- Insulates the copper in one stator slot from the steel around it.
- Slot, measured from the motor axis: 53.5 to 74 mm radius, flanks parallel to 15 mm teeth at 30° pitch, 4 mm mouth, corner radii 0.8 mm in front and 1 mm at the back.
- The stack is 90 mm long. At each end lies a 4 mm plastic insulator with the same slot outline.
- A winding needle 3 mm wide works through the mouth. Afterwards a wedge 12 mm wide closes the slot from inside, its front face at 54.05 mm radius.
- 200 V motor, resin-soaked and baked, class F winding.
- 36,000 a year.

A constant section in large numbers suits an extruded profile cut to length. The material is unfilled PPS, which insulates well at 0.5 mm and so costs little copper space. Plain polyester would be cheaper, but it is good only for class B, 130 °C, and falls 25 °C short of the winding's class F, 155 °C. PPS bears class F and can be extruded to the same 0.5 mm section. Its higher price counts for little, as a liner takes only 3.4 cm³, or 4.6 g at 1.35 g/cm³.

The profile is a U that follows the slot's flanks and corners. A plain U would leave bare steel behind the tooth tips, so each side folds in there as a lip. The lips stop 4.6 mm apart, 0.3 mm back from each edge of the 4 mm mouth, and the needle cannot catch them. The 12 mm wedge then overlaps each lip by 3.7 mm, so there is no straight path from wire to tooth.

The length is 95 mm. That puts 2.5 mm of liner inside the insulator at each end and covers the joint between plastic and steel, where a flush liner would leave a gap.

CAD program (build123d, mm):

```python
"""Slot liner: an extruded profile of unfilled PPS, for a class F winding."""

import math
from build123d import *

DRAFT = 1
LAMINATION_T = 0.5
LAMINATIONS = 180
STACK_L = LAMINATIONS * LAMINATION_T
SLOTS = 12
TOOTH_W = 15
SLOT_R0 = 53.5
SLOT_R1 = 74
SLOT_CORNER = 1
TIP_CORNER = 0.8
HALF_SLOT = 180 / SLOTS
LINER_T, LINER_CUFF, LINER_MOUTH = 0.5, 2.5, 4.6  # the liner's lips fold in behind the tooth tips, 3.7 under the wedge
LINER_L = STACK_L + 2 * LINER_CUFF


def lean(height, angle=DRAFT):
    return height * math.tan(math.radians(angle))


def slot_half(u):
    """Half the width of a stator slot, at u from the axis."""
    return lean(u, HALF_SLOT) - TOOTH_W / 2 / math.cos(math.radians(HALF_SLOT))


def shape(points, plane=Plane.XY):
    """A closed outline through corners; a third number is a chamfer, or with a minus sign a radius."""
    with BuildSketch(plane) as s:
        Polygon(*[p[:2] for p in points], align=None)
        for x, y, edge in [p for p in points if len(p) > 2]:
            corner = s.vertices().sort_by_distance((x, y, 0))[0]
            chamfer(corner, edge) if edge > 0 else fillet(corner, -edge)
    return s.sketch


def mirrored(half):
    return shape(half + [(u, -v, *edge) for u, v, *edge in reversed(half)])


def liner_profile():
    """A U that lines the slot, with a lip behind each tooth tip."""
    flank = lambda u: slot_half(u) - LINER_T / math.cos(math.radians(HALF_SLOT))
    front, back = SLOT_R0 + LINER_T, SLOT_R1 - LINER_T
    half = [(SLOT_R1, slot_half(SLOT_R1), -SLOT_CORNER), (SLOT_R0, slot_half(SLOT_R0), -TIP_CORNER), (SLOT_R0, LINER_MOUTH / 2),
            (front, LINER_MOUTH / 2), (front, flank(front), LINER_T - TIP_CORNER), (back, flank(back), LINER_T - SLOT_CORNER)]
    return mirrored(half)


with BuildPart() as p:
    extrude(liner_profile(), amount=LINER_L, dir=(0, 0, 1))

result = p.part
```
